Design the drum that winds a polyester thread, 0.2 mm thick and 1 m long, in one layer. Under load the axle turns at 44 rpm, and the thread must run at 100 mm/s or more. The thread normally pulls 1 N and breaks at 10 N. Its end has to be fastened to the drum.

The drum sits on a steel hexagon, 12 mm across flats and 7 mm long. Take the hexagon's outer end as datum. The 4 mm axle goes on through it, and at 8.4 mm outward a sleeve, 8 mm across, presses the drum home. Toward the gearbox, parts of the frame reach to 20.4 mm inside the datum. No point of the drum may lie more than 30 mm from the axle's centre. The user must be able to take it off. Dry rooms only. Number needed: 20,000 a year.

At 44 rpm, 100 mm/s needs a drum of at least 43.5 mm. I choose 48 mm, which gives 110 mm/s; lips of 52 mm stay well inside the 30 mm radius.

Two low ribs, 11 mm apart, bound a centre groove 9.8 mm wide. One metre is about seven turns, so it lies there in one layer. A 1.2 mm hole in the groove takes the thread's end, which is knotted inside, where the rim is open toward the gearbox.

It is injection moulded in ABS with a 1.5 mm wall. The grooves can't be drawn along the axle, so two side slides form them. The thread's hole lies askew to the slides and is drilled afterwards.

A web of the same 1.5 mm carries the rim, stiffened by six thin ribs. Its hexagon socket is 12.2 mm across flats, 4.6 mm deep and wider at the mouth. An 8 mm boss reaches out to the sleeve, so the clamping force runs straight to the steel hexagon.

CAD program (CadQuery, mm):

```python
"""Rim."""

import math
import cadquery as cq

DRAFT, DEEP_DRAFT = 0.8, 0.6
PLAY = 0.2  # of moulded fits, on the diameter
LEAD_IN = 0.3
EDGE_R = 0.4
AXLE_D = 4
WHEEL_HUB_AF, WHEEL_HUB_L, WHEEL_HUB_Y = 12, 7, 32.6  # the 12 mm hexagon of model car wheels
RIM_Y, RIM_W, DRUM_D, RIM_WALL = 23.5, 24.5, 48, 1.5
LIP_D, LIP_W = 52, 1.4
RIM_RIB_D, RIM_RIB_W, RIM_RIB_PITCH = 49.8, 1.2, 11
RIM_SEAM_D = 0.3
ANCHOR_D, ANCHOR_ANGLE = 1.2, 60  # the hole for the thread's end
DISH_Y, DISH_FLAT_D, DISH_RISE = WHEEL_HUB_Y + WHEEL_HUB_L, 18, 3.5
SOCKET_D, SOCKET_L, RIM_BOSS_D = 16.4, 4.6, 8
SPOKES, SPOKE_T, SPOKE_H = 6, 1, 2.6


def polar(r, angle):
    return r * math.cos(angle), r * math.sin(angle)


def hexagon(flats, z):
    return cq.Workplane("XY", origin=(0, 0, z)).polygon(6, flats / math.cos(math.pi / 6))


def bore(start, way, d, depth, mouth=LEAD_IN, draft=0):
    """A hole with a lead-in chamfer, to be subtracted; with draft, d is its size at the far end."""
    wide = d / 2 + (depth - mouth) * math.tan(math.radians(draft))
    end = start + way * depth
    return (
        cq.Workplane("XZ")
        .polyline([(0, start), (wide + mouth, start), (wide, start + way * mouth), (d / 2, end), (0, end)])
        .close()
        .revolve(360, (0, 0, 0), (0, 1, 0))
    )


def rim_blank():
    """The rim as moulded, along z from the lip that faces the gearbox."""
    run, inner, slope = DRUM_D / 2, DRUM_D / 2 - RIM_WALL, math.tan(math.radians(DRAFT))
    dish, flank = DISH_Y - RIM_Y, 0.1
    edge = dish + DISH_RISE
    rib = (RIM_W - RIM_RIB_PITCH) / 2
    tread = [
        (LIP_D / 2, 0),
        (LIP_D / 2, LIP_W - flank),
        (run, LIP_W + flank),
        (run, rib - RIM_RIB_W / 2),
        (RIM_RIB_D / 2, rib - RIM_RIB_W / 2 + flank),
        (RIM_RIB_D / 2, rib + RIM_RIB_W / 2 - flank),
        (run, rib + RIM_RIB_W / 2),
    ]
    section = [
        *tread,
        *[(r, RIM_W - z) for r, z in reversed(tread)],
        (inner, RIM_W),
        (inner - (RIM_W - edge) * slope, edge + RIM_WALL),
        (DISH_FLAT_D / 2, dish + RIM_WALL),
        (RIM_BOSS_D / 2 + (RIM_W - dish) * slope, dish + RIM_WALL),
        (RIM_BOSS_D / 2, RIM_W),
        (0, RIM_W),
        (0, dish - SOCKET_L),
        (SOCKET_D / 2, dish - SOCKET_L),
        (SOCKET_D / 2 + SOCKET_L * slope, dish),
        (DISH_FLAT_D / 2, dish),
        (inner - edge * slope, edge),
        (inner, 0),
    ]
    rim = (
        cq.Workplane("XZ")
        .polyline(section)
        .close()
        .revolve(360, (0, 0, 0), (0, 1, 0))
        .edges("%CIRCLE")
        .filter(lambda e: e.radius() > run + flank and abs(e.Center().z - RIM_W / 2) < RIM_W / 2 - flank)
        .fillet(EDGE_R)
    )

    spoke = (
        cq.Workplane("XZ")
        .polyline([
            (SOCKET_D / 2 - EDGE_R, dish - SPOKE_H),
            (inner + EDGE_R, edge - SPOKE_H),
            (inner + EDGE_R, edge + EDGE_R),
            (DISH_FLAT_D / 2, dish + EDGE_R),
            (SOCKET_D / 2 - EDGE_R, dish + EDGE_R),
        ])
        .close()
        .extrude(SPOKE_T / 2, both=True)
    )
    for i in range(SPOKES):
        rim = rim.union(spoke.rotate((0, 0, 0), (0, 0, 1), i * 360 / SPOKES))

    for z in (LIP_W / 2, RIM_W - rib):
        rim = rim.union(
            cq.Workplane("XY", origin=(0, 0, z))
            .pushPoints([(0, -run), (0, run)])
            .circle(RIM_SEAM_D / 2)
            .extrude(rib - LIP_W / 2)
        )

    mouth = dish - SOCKET_L
    return (
        rim
        .cut(hexagon(WHEEL_HUB_AF + PLAY + 2 * SOCKET_L * slope, mouth).extrude(SOCKET_L, taper=DRAFT))
        .cut(hexagon(WHEEL_HUB_AF + 2 * PLAY + 2 * LEAD_IN, mouth).extrude(2 * LEAD_IN, taper=45))
        .cut(bore(dish, 1, AXLE_D + PLAY, RIM_WALL))
        .cut(bore(RIM_W, -1, AXLE_D + PLAY, RIM_W - dish - RIM_WALL, PLAY / 2, DEEP_DRAFT))
    )


def anchor():
    """On the running surface at the thread's hole, facing outward."""
    angle = math.radians(ANCHOR_ANGLE)
    return cq.Plane(
        origin=(*polar(DRUM_D / 2, angle), RIM_W / 2),
        xDir=(0, 0, 1),
        normal=(*polar(1, angle), 0),
    )


result = rim_blank().cut(cq.Workplane(anchor()).circle(ANCHOR_D / 2).extrude(-2 * RIM_WALL))
```
